- The wall of a soft cap on a climber's index fingertip. It holds a force sensor under the finger's pad and a small circuit board over the nail.
- Datum: the cap's nominal tip, 2.3 mm ahead of the wall's foremost edge, which is on the pad side. The finger's end joint lies 36 mm behind it and bends 80°.
- Fingertip: 18 mm broad, 15.5 mm deep. Soft foam, 4 mm thick when free, grips its sides and nail; it should be squeezed by 20 to 30%.
- Under the pad lies a sensor stack 2.7 mm high with its cloth.
- The board is 12 x 15 mm, centred 22 mm behind the tip. Behind it a 13 mm elastic band bridges the wires and is sewn to the cap's sides. It may overlap the board by 2 mm.
- A separate cloth closes the end, except for the 2.7 mm along the pad side where the sensor's pocket stays open for the sensor and its tail. It crosses the finger's middle 4.5 mm behind the tip, slopes 12° down toward the nail, and has 8 mm corners across a 25 mm width.
- 100 N presses the pad side onto rock.
- 20 a year.

The inside follows from what it holds. Across: 18 mm of finger and two layers of foam squeezed from 4 to 3 mm make 24 mm. In depth: 2.7 mm of sensor, 15.5 mm of finger and foam squeezed to 2.8 mm make 21 mm.

The wall is 1.5 mm grip fabric, so the cap is 27 x 24 mm outside. It is laser-cut as one flat blank, about 84 mm round, and closed edge to edge over the nail. There the seam is out of the path of the 100 N and can't press on the sensor. The front edge of the blank is cut to the slope and shoulders of the end cloth, so the two meet without a pucker.

The mouth lies 41 mm behind the tip: the board ends at 29.5 mm and the band needs 13 mm more, with 1.5 mm of overlap. That takes the mouth 5 mm past the end joint. The cloth gathers there when the finger bends, which I accept so that the band stays on the cap.

The part in build123d (millimetres):

```python
"""Index cap."""

from typing import NamedTuple
from build123d import *

class Finger(NamedTuple):
    name: str
    knuckle: tuple      # x and z of the knuckle's axes
    lean: float         # from Z toward the thumb
    spread: tuple
    bones: tuple        # knuckle to middle joint, middle joint to end joint: in proportion to the finger's length
    girth: tuple        # radius at knuckle, base ring, middle joint, middle ring and end joint
    base_ring: float    # this and the next three: along the finger from the knuckle
    base_board: float
    middle_ring: float
    tip: float
    cap_length: float
    tip_board: float    # its centre below the cap's tip
    cap_lean: float     # the fingertip's own curve toward the thumb
    link_end: float     # how far the link strip runs on past the middle ring
    link_under: bool    # the link strip passes under the middle ring
    tail: tuple         # the sensor tail's arch: its height over the cap, its centre toward the nail, and the lean of the housing
    pulp: tuple         # breadth and depth of the bare fingertip
    cuff: float         # thickness of the foam that grips it
    tie: tuple          # its wires' tie on the hand pad: across, along, and its lean from Z
    loops: tuple        # the legs of the loops of slack: of all wires over the knuckle, and of the leads over the middle and end joints
    end_loop: float     # the legs of the bus wires' loop over the end joint, which leaves the cross band far from the axis
    lead_colours: tuple


INDEX = Finger("Index", (28, 167), 11, (-28, 12), (45, 30), (9.5, 11, 10.2, 10, 9), 23, 28, 56, 111, 41, 22, 0, 13, True, (9, 10.5, 23),
               (18, 15.5), 4, (30, 172, 11), (16, 5, 7), 12, ("#5b3a8e", "#9aa0a6"))
SEAM_GAP = 0.04
CAP_W, CAP_T, CAP_R, CAP_WALL = 27, 24, 7.5, 1.5  # straight to the mouth, where the worn cloth gathers a little
CROWN_W, CROWN_R, CROWN_DEPTH, CROWN_SLOPE = 25, 8, 4.5, 12  # inside; it falls toward the nail
CROWN_PLANE = Plane(origin=(0, 0, -CROWN_DEPTH), x_dir=(1, 0, 0), z_dir=(0, -1, 0)).rotated((-CROWN_SLOPE, 0, 0))


def cap_room(length):
    """The inside of a cap. Its nominal tip is at z = 0, 2.3 ahead of the wall's foremost edge; the mouth is toward -Z and the nail toward +Y."""
    with BuildPart() as room:
        with BuildSketch():
            RectangleRounded(CAP_W - 2 * CAP_WALL, CAP_T - 2 * CAP_WALL, CAP_R - CAP_WALL)
        extrude(amount=-length)
        with BuildSketch(CROWN_PLANE):
            RectangleRounded(CROWN_W, 2 * length, CROWN_R, align=(Align.CENTER, Align.MAX))
        extrude(amount=CAP_T, both=True, mode=Mode.INTERSECT)
    return room.part


def cap_inside(f):
    """The wall's inner face, open at its seam."""
    wall = Shell([face for face in cap_room(f.cap_length).faces() if abs(face.normal_at().Z) < 0.01])
    return wall - Solid.make_box(SEAM_GAP, CAP_T, f.tip, Plane((-SEAM_GAP / 2, 0, -f.tip)))


f = INDEX

inside = cap_inside(f)
with BuildPart() as cap:
    for face in inside.faces():
        thicken(face, amount=CAP_WALL)

result = cap.part
```
